An aluminium piston must never touch the 20 mm stainless bore it runs in. This piece keeps the two apart, at up to 1 m/s, with grease put in once for life.

Its seat is 17.6 mm in diameter and 6.2 mm wide, between two piston lands of 19.4 mm. The piston comes apart within the seat, so the piece can be slid on from one end. A ring magnet lies underneath and is sensed from outside the cylinder.

Side loads from the machine go to an outside guide. What remains is the weight of rod and piston, about 1 N, and small misalignments. The temperature runs from -20 to +80 °C. One per cylinder, 20,000 a year.

Acetal slides well on greased steel, doesn't disturb the magnet's field and moulds accurately. The band is 1.1 mm thick and 19.8 mm outside. It lets the piston move 0.1 mm off centre, while the lands have 0.3 mm, so about 0.2 mm of air remains between metal and metal.

It is 5.9 mm wide, with 0.3 mm of end play in the seat. A 1.2 mm split gives room to grow along its length: from 20 to 80 °C, 57 mm of acetal lengthens by about 57 × 0.00011 × 60 = 0.4 mm.

The mould parts round the middle. The gate is opposite the split, on a flat sunk 0.2 mm below the running diameter, so its stub can't scratch the bore.

CAD program (CadQuery, mm):

```python
"""Guide band."""

import cadquery as cq

BAND_D = 19.8
BAND_SEAT_D = 17.6
BAND_W = 5.9
BAND_GAP = 1.2
GATE_SINK = 0.2  # a flat keeps the band's gate off the bore

band = (
    cq.Workplane("XY")
    .circle(BAND_D / 2)
    .circle(BAND_SEAT_D / 2)
    .extrude(BAND_W / 2, both=True)
    .cut(cq.Workplane("XY", origin=(-BAND_D / 2, 0, 0)).box(BAND_D / 2, BAND_GAP, 2 * BAND_W))
    .cut(cq.Workplane("XY", origin=(BAND_D / 2, 0, 0)).box(2 * GATE_SINK, BAND_D, 2 * BAND_W))
)

result = band
```
